A drone's electronics need a lid against rain and sun, 150 a year, that lets satellite signals through and lifts off with the arms in place. Measured from the hub's centre in the arm plane, it meets a skirt there whose outline reaches ±191 mm fore and aft and ±135 to the sides, narrows to ±116 at the side arms, has corners cut at x + y = 244 and leans in 3° upward; the skirt's lip stands 1.9 mm inside that outline, 6 mm high. Rubber grommets of 32 mm sit on the arms at ±60° and ±120°, side arm seats are 46 mm wide and 17 high, a 50 mm receiver reaches 86 high in the middle, brackets are taped inside nose and tail, and propellers pass 53 mm up, in 602 mm discs centred 500 mm out at 0°, 120° and 240°.

At 150 a year a large thin shell suits vacuum forming over one plug. ASA stands sunlight and is clear to radio. The wall is 1.6 mm, which leaves 0.3 mm between lid and lip, so the lip guides the edge and rain runs off over it.

The sides keep the skirt's 3° lean, which also frees the shell from its plug. The plan's corners are rounded by 28 mm and the shoulder rolls over softly, so the sheet isn't drawn thin there.

The top is 100 mm high, about 12 mm over the receiver. From a small flat crown it falls away towards a slope of 35° to the sides and 28° fore and aft, which sheds water and keeps the shell low near the propellers.

The lower edge is trimmed in the arm plane. Half-round cuts of 32 mm fit over the grommets, and notches 49 mm wide and 18 high clear the side seats. No opening closes under an arm, so the lid lifts straight off.

The part in CadQuery (millimetres):

```python
"""Canopy. The lid. Four screws hold its taped brackets from below; once they are out, it lifts off with the arms in place."""

import math
import cadquery as cq

CORNER_ARMS = (1, 2, 4, 5)
SEAT_H = 30
UPPER_T = 2
HUB_TOP = SEAT_H / 2 + UPPER_T
SIDE_SEAT_W = 46
CANOPY_BOTTOM, CANOPY_WALL, CANOPY_DRAFT, SHOULDER, SEAM = -37, 1.6, 3, 8, 0.5  # the seam lies in the plane of the arms
CANOPY_NOSE, CANOPY_FACET, CANOPY_LOBE, CANOPY_WAIST = 191, 244, 135, 116  # the facets lie at x + y = CANOPY_FACET
LOBE_Y, WAIST_Y, CANOPY_CORNER_R, CANOPY_STATIONS = 70, 38, 28, 120
CANOPY_TOP, CROWN_R, DOME_ROLL, DOME_SLOPE, DOME_STRETCH = 100, 22, 34, 0.71, 4 / 3
NOTCH_W, NOTCH_TOP, NOTCH_R = SIDE_SEAT_W + 3, HUB_TOP + 1, 3.5
COLLAR_SPIGOT = 32


def sin(degrees):
    return math.sin(math.radians(degrees))


def cos(degrees):
    return math.cos(math.radians(degrees))


def tan(degrees):
    return math.tan(math.radians(degrees))


FACET_R = CANOPY_FACET / (cos(60) + sin(60))  # where a corner arm's axis passes the skirt


def dome_height(x, y, inset):
    """A flat crown that rolls over into an even slope."""
    out = max(math.hypot(x, y / DOME_STRETCH) - CROWN_R, 0)
    reach = math.hypot(out, DOME_ROLL)
    return CANOPY_TOP - DOME_SLOPE * (reach - DOME_ROLL) - inset * math.hypot(1, 0.9 * DOME_SLOPE * out / reach)


def canopy_meridian(point, inward, inset):
    """Stations up the skirt, round the shoulder and over the dome, from one point of the plan."""
    def skirt(z):
        return point + inward * (inset + z * tan(CANOPY_DRAFT)) + cq.Vector(0, 0, z)

    def dome(p):
        return cq.Vector(p.x, p.y, dome_height(p.x, p.y, inset))

    corner = skirt(0)
    for _ in range(4):
        corner = skirt(dome(corner).z)
    low = skirt(corner.z - SHOULDER + inset / 2)
    high = dome(corner + inward * (0.8 * (SHOULDER - inset / 2)))
    crown = high * (CROWN_R / math.hypot(high.x, high.y / DOME_STRETCH))
    return (
        [skirt(CANOPY_BOTTOM), low],
        [low * (1 - t) ** 2 + corner * (2 * t * (1 - t)) + high * (t * t) for t in (0, 1 / 3, 2 / 3, 1)],
        [dome(high + (crown - high) * (i / 6)) for i in range(7)],
    )


def canopy_stations():
    """Points round the waisted plan, each with its inward direction."""
    quarter = [
        (0, CANOPY_NOSE),
        (CANOPY_FACET - CANOPY_NOSE, CANOPY_NOSE),
        (CANOPY_LOBE, CANOPY_FACET - CANOPY_LOBE),
        (CANOPY_LOBE, LOBE_Y),
        (CANOPY_WAIST, WAIST_Y),
    ]
    half = quarter + [(x, -y) for x, y in reversed(quarter)]
    line = cq.Wire.makePolygon([cq.Vector(x, y, 0) for x, y in half]).fillet(CANOPY_CORNER_R)
    count = CANOPY_STATIONS // 2
    points = [(line.positionAt(i / count), cq.Vector(0, 0, 1).cross(line.tangentAt(i / count))) for i in range(count)]
    points = [(p, n if n.dot(p) < 0 else n * -1) for p, n in points]
    return points + [(p * -1, n * -1) for p, n in points]


def canopy_ring(points):
    spline = cq.Edge.makeSpline(list(points), periodic=True, parameters=list(range(CANOPY_STATIONS + 1)))
    return cq.Wire.assembleEdges([spline])


def canopy_skin(inset):
    """The lofted faces of wall, shoulder and dome, and their lower rim; with an inset, those of the inside."""
    meridians = [canopy_meridian(p, n, inset) for p, n in canopy_stations()]
    bands = [[canopy_ring(ring) for ring in zip(*band)] for band in zip(*meridians)]
    faces = [cq.Face.makeFromWires(bands[-1][-1])]
    for band in bands:
        # an end cap has only its rim for an edge
        faces += [face for face in cq.Solid.makeLoft(band).Faces() if len(face.Edges()) > 1]
    return faces, bands[0][0]


(outside, rim), (inside, inner_rim) = canopy_skin(0), canopy_skin(CANOPY_WALL)
shell = cq.Shell.makeShell([*outside, *inside, cq.Face.makeFromWires(rim, [inner_rim])])
canopy = cq.Workplane(obj=cq.Solid.makeSolid(shell))

notch = (
    cq.Workplane("XY")
    .box(2 * (CANOPY_LOBE + 10), NOTCH_W, CANOPY_TOP)
    .edges("|X")
    .fillet(NOTCH_R)
    .translate((0, 0, NOTCH_TOP - CANOPY_TOP / 2))
)
canopy = canopy.cut(notch)

collar = cq.Workplane("YZ", origin=(FACET_R, 0, 0)).circle(COLLAR_SPIGOT / 2).extrude(10, both=True)
for k in CORNER_ARMS:
    canopy = canopy.cut(collar.rotate((0, 0, 0), (0, 0, 1), 60 * k))

below_seam = (
    cq.Workplane("XY")
    .box(4 * CANOPY_LOBE, 4 * CANOPY_NOSE, CANOPY_TOP)
    .translate((0, 0, SEAM / 2 - CANOPY_TOP / 2))
)
result = canopy.cut(below_seam)
```
